A toy robot's white collar needs a small black badge in the middle, one a robot and 100,000 a year, that a child's fingernail can't pry off. Measured from the floor and from the body's seam plane, the collar slopes through points 27 mm ahead and 145.3 mm up, 32 and 140, and 35 and 135.5; it has a pocket 0.7 mm deep, 7.9 mm high from 137 mm up, 7.75 mm wide at its lower edge and 11.5 mm at its upper one. On the centreline, 141 mm up, a 2.15 mm hole runs straight back from the pocket to a flat 4.3 mm across, 27 mm ahead of the seam, with 6 mm of free room behind it.

The badge only has to look right and stay put, so it is one black ABS moulding, coloured through. Its outline is a trapezoid 7.2 mm high, 7.2 mm wide below and 10.6 mm above, which leaves roughly 0.3 to 0.5 mm round it in the pocket. The plate follows the slope of the collar. It lies 0.05 mm off the pocket's floor and stands 1.2 mm proud of the collar, so it is 1.85 mm thick.

One 2 mm peg runs straight back through the hole and is heat-staked on the flat, to a head 3.8 mm across and 1.1 mm high. As moulded, the peg stands about 3.2 mm past the flat, which is the plastic that the head takes. A second peg isn't needed, because the pocket keeps the badge from turning. The flanks have 1° of draft toward the front, and the peg lies along the same line, so the mould needs no slide.

The part in build123d (millimetres):

```python
"""Collar stud, drawn with its peg already staked; for the mould, set staked = False below."""

import math
from bisect import bisect
from functools import cache
from itertools import accumulate
from build123d import *

FRONT, REAR = -1, 1  # the way a body or head shell faces along y
WALL = 2.0  # body shells
DRAFT = 1.0
GLUE_GAP = 0.05
TRIM = 1.2  # black trims stand so high on their shell
PEG_D = 2.0
STAKE_HEAD = (3.8, 3.0, 1.1)
LEAD_IN = 0.3
SCOOP = {FRONT: ((-4, 148.6, 19.8), (12, 148.3, 17.5), (21, 148, 13.5), (27, 145.3, 9.5), (32, 140, 6.5), (35, 135.5, 5.5), (40, 126, 4)),
         REAR: ((-4, 148.6, 19.8), (12, 148.3, 17.8), (22, 148, 14), (33, 147.5, 10))}  # depth, height in the middle, rise at the shoulder
SCOOP_HALF_W = 38
RELIEF = 0.7
COLLAR_STUD = ((3.6, 137.4), (5.3, 144.6))
STUDS = {"collar": {(0, 141): 27}, "flash": {(23, 144.3): 25.5}, "shield": {(0, 43): 30.4, (0, 57): 28}, "belt": {(12.9, 61.3): 25},
         "fitting": {(17.7, 37): 30.2, (25.3, 37): 30.2}, FRONT: {(25, 94.3): 17.5}, REAR: {(28.6, 95.6): 11.5}}  # place, and depth of the land
PEGS = {"belt": (20, 64.7), FRONT: (29.2, 93.2), REAR: (28.6, 91.5)}  # FRONT and REAR: the flank strips
X, Y, Z = Vector(1, 0, 0), Vector(0, 1, 0), Vector(0, 0, 1)


def tan(degrees):
    return math.tan(math.radians(degrees))


def facing(side):
    """The axes of a body or head shell: across, up, and out of its mould."""
    return X, Z, Y * side


def spot(axes, u, v, h):
    return axes[0] * u + axes[1] * v + axes[2] * h


def flipped(outline, s=-1):
    return tuple((s * u, *rest) for u, *rest in outline)


def whole(half):
    """A symmetric outline from its half."""
    return tuple(half) + flipped([p for p in half if p[0]])[::-1]


@cache
def slopes(rows):
    rates = [[(q - p) / (b[0] - a[0]) for p, q in zip(a, b)] for a, b in zip(rows, rows[1:])]
    return [rates[0], *([2 * p * q / (p + q) if p * q > 0 else 0 for p, q in zip(a, b)] for a, b in zip(rates, rates[1:])), rates[-1]]


def between(rows, u):
    """The row at u, on curves through the given rows that never overshoot them."""
    u = min(max(u, rows[0][0]), rows[-1][0])
    k = min(bisect([row[0] for row in rows], u), len(rows) - 1) - 1
    step = rows[k + 1][0] - rows[k][0]
    t = (u - rows[k][0]) / step
    return [(1 - t) ** 2 * ((1 + 2 * t) * a + t * step * p) + t * t * ((3 - 2 * t) * b + (t - 1) * step * q)
            for a, b, p, q in zip(rows[k], rows[k + 1], slopes(rows)[k], slopes(rows)[k + 1])][1:]


def inset(outline, by):
    """The outline moved inward."""
    ring = [Vector(*p[:2]) for p in outline]
    turn = math.copysign(1, sum(a.cross(b).Z for a, b in zip(ring, ring[1:] + ring[:1])))
    normals = [Z.cross(b - a).normalized() * turn for a, b in zip(ring, ring[1:] + ring[:1])]
    moved = [p + (a + b) * (by / max(1 + a.dot(b), 0.4)) for p, a, b in zip(ring, normals[-1:] + normals, normals)]
    return tuple((p.X, p.Y, *old[2:]) for p, old in zip(moved, outline))


def loop(outline, axes, level):
    """The outline as a wire, at one height or lying on a skin."""
    corners = [k for k, p in enumerate(outline) if len(p) == 2]
    edges = []
    for a, b in zip(corners, corners[1:] + [corners[0] + len(outline)]):
        run = [outline[k % len(outline)][:2] for k in range(a, b + 1)]
        if callable(level) and len(run) == 2:
            run = [[p + (q - p) * k / 4 for p, q in zip(*run)] for k in range(5)]
        points = [spot(axes, u, v, level(u, v) if callable(level) else level) for u, v in run]
        knots = [0, *accumulate(math.dist(p, q) for p, q in zip(run, run[1:]))]
        edges.append(Edge.make_line(*points) if len(run) == 2 else Edge.make_spline(points, parameters=[k / knots[-1] for k in knots]))
    return Wire(edges)


def prism(outline, axes, low=-1.0, high=45.0, draft=DRAFT, true_at=None):
    """The outline drawn out of the mould; it narrows by the draft, and is true to size at true_at."""
    true_at = low if true_at is None else true_at
    if not draft:
        return Solid.extrude(Face(loop(outline, axes, low)), axes[2] * (high - low))
    return Solid.make_loft([loop(inset(outline, (h - true_at) * tan(draft)), axes, h) for h in (low, high)], ruled=True)


def turned(profile, plane=Plane.XY):
    """A profile of radii and heights, revolved about the plane's z."""
    axes = plane.x_dir, plane.z_dir, plane.y_dir
    return Solid.revolve(Face(loop(profile, axes, 0)), 360, Axis((0, 0, 0), plane.z_dir)).translate(plane.origin)


def peg(axes, at, tip, root):
    """A plain peg under a trim, with a lead-in."""
    r, plane = PEG_D / 2, Plane(spot(axes, *at, tip), z_dir=axes[2], x_dir=axes[0])
    return turned(((0, 0), (r - LEAD_IN, 0), (r, LEAD_IN), (r, root - tip), (0, root - tip)), plane)


def stud(axes, at, land, root, staked):
    """A peg that is heat-staked to a head on the land inside its shell; as moulded, it stands proud by the head's volume."""
    foot, top, high = STAKE_HEAD
    if not staked:
        return peg(axes, at, land - high * (foot ** 2 + foot * top + top ** 2) / (3 * PEG_D ** 2), root)
    plane = Plane(spot(axes, *at, land), z_dir=axes[2], x_dir=axes[0])
    return turned(((0, -high), (top / 2, -high), (foot / 2, 0), (PEG_D / 2, 0), (PEG_D / 2, root - land), (0, root - land)), plane)


def scoop(side, grow=0.0):
    """The air over the collar, between the two shoulders."""
    def level(x, y):
        middle, rise = between(SCOOP[side], y)
        return middle + rise * abs(x / SCOOP_HALF_W) ** 3

    first, last = SCOOP[side][0][0], SCOOP[side][-1][0]
    wires = []
    for y in (first + (last - first) * k / 11 for k in range(12)):
        low, high = max(y - 1, first), min(y + 1, last)
        steep = lambda x: math.hypot(1, level(x + 0.5, y) - level(x - 0.5, y), (level(x, high) - level(x, low)) / (high - low))
        dish = [Vector(x, side * y, level(x, y) + grow * steep(x)) for x in range(-50, 51, 10)]
        top = [Vector(x, side * y, 215) for x in (50, -50)]
        wires.append(Wire([Edge.make_spline(dish, parameters=list(range(11))), *Wire.make_polygon([dish[-1], *top, dish[0]], close=False).edges()]))
    return Solid.make_loft(wires)


def pegs(trim, side, staked, root, surface=None):
    """A trim's studs up to their root, and its plain peg, which reaches through the wall under the surface."""
    axes = facing(side)
    plain = [peg(axes, PEGS[trim], surface(*PEGS[trim], -WALL), root)] if surface else []
    return plain + [stud(axes, at, land, root, staked) for at, land in STUDS[trim].items()]


staked = True
outline = whole(COLLAR_STUD)
trim = "collar"
staked = staked

with BuildPart() as part:
    add(prism(outline, facing(FRONT), 15, 39, true_at=27))
    add(scoop(FRONT, GLUE_GAP - RELIEF), mode=Mode.INTERSECT)
    add(pegs(trim, FRONT, staked, 38))
    add(scoop(FRONT, TRIM), mode=Mode.SUBTRACT)

result = part.part
```
